A hinge pin for two sheet-steel clamp jaws on the end of a rod.

- Datum: middle of the rod's flattened end, which is 6.4 mm thick and has a 3.1 mm hole.
- Above and below it lie two ears, one from each jaw, each 1.5 mm thick with a 3.1 mm hole. The outermost faces are 6.55 mm from the datum on either side.
- A small coil spring of 3.45 mm bore sits round the pin, in a slit in the rod's end.
- The jaws swing 18 degrees each and must stay free for life.
- With the clamp overtightened, each jaw loads the pin with up to 400 N, shared by its two ears. The jaws pull opposite ways.
- A glass lip passes 6.5 mm from the pin's axis, just above the upper ears. The top is in view.
- Steam, splashes of coffee. 50,000 a year.

The pin goes through four ears and a rod, and must hold them without pinching. A plain rivet would tighten the stack as it is closed, so this is a shoulder rivet, cold headed from stainless wire.

The 3 mm shoulder is 13.6 mm long, against 13.1 mm over the ears. That leaves 0.5 mm of end play whatever the riveting force. Below it a 2.5 mm tail leads the pin through the holes, and is then spun out to a foot 4.2 mm wide and 0.7 mm thick, flat on the shoulder.

Neighbouring ears pull opposite ways with 200 N each, 1.75 mm apart. That bends the pin with 350 N mm, or about 130 MPa, which stainless steel bears.

The head is 6 mm wide and 1.8 mm high, with a 1.5 mm rounded edge. It covers the hole, clears the glass lip by 3.5 mm and has nothing to catch a cloth.

CAD program (CadQuery, mm):

```python
"""Pivot pin. Its thin tail leads it through the ears, and is spun flat on the shoulder, so that they stay free.
Origin under the head, 6.8 mm above the datum in the middle of the rod's end."""

import cadquery as cq

JAW_T = 1.5  # pressed from sheet
PIVOT_HEAD_D = 6
PIVOT_HEAD_H = 1.8
PIVOT_HEAD_R = 1.5
PIVOT_D = 3
PIVOT_TAIL_D = 2.5
PIVOT_FOOT_D = 4.2
PIVOT_FOOT_H = 0.7
TONGUE_T = 6.4
EAR_PLAY = 0.1
EAR_GAP = 0.25
TAIL_SHIFT = (JAW_T + EAR_GAP) / 2
HINGE_H = TONGUE_T + 2 * EAR_PLAY + 8 * TAIL_SHIFT
riveted = True

end_d = PIVOT_FOOT_D if riveted else PIVOT_TAIL_D
head = cq.Workplane("XY").circle(PIVOT_HEAD_D / 2).extrude(PIVOT_HEAD_H).faces(">Z").edges().fillet(PIVOT_HEAD_R)
shank = cq.Workplane("XY").circle(PIVOT_D / 2).extrude(-HINGE_H)
end = (
    cq.Workplane("XY", origin=(0, 0, -HINGE_H))
    .circle(end_d / 2)
    .extrude(-PIVOT_FOOT_H * (PIVOT_FOOT_D / end_d) ** 2)
)

result = head.union(shank).union(end)
```
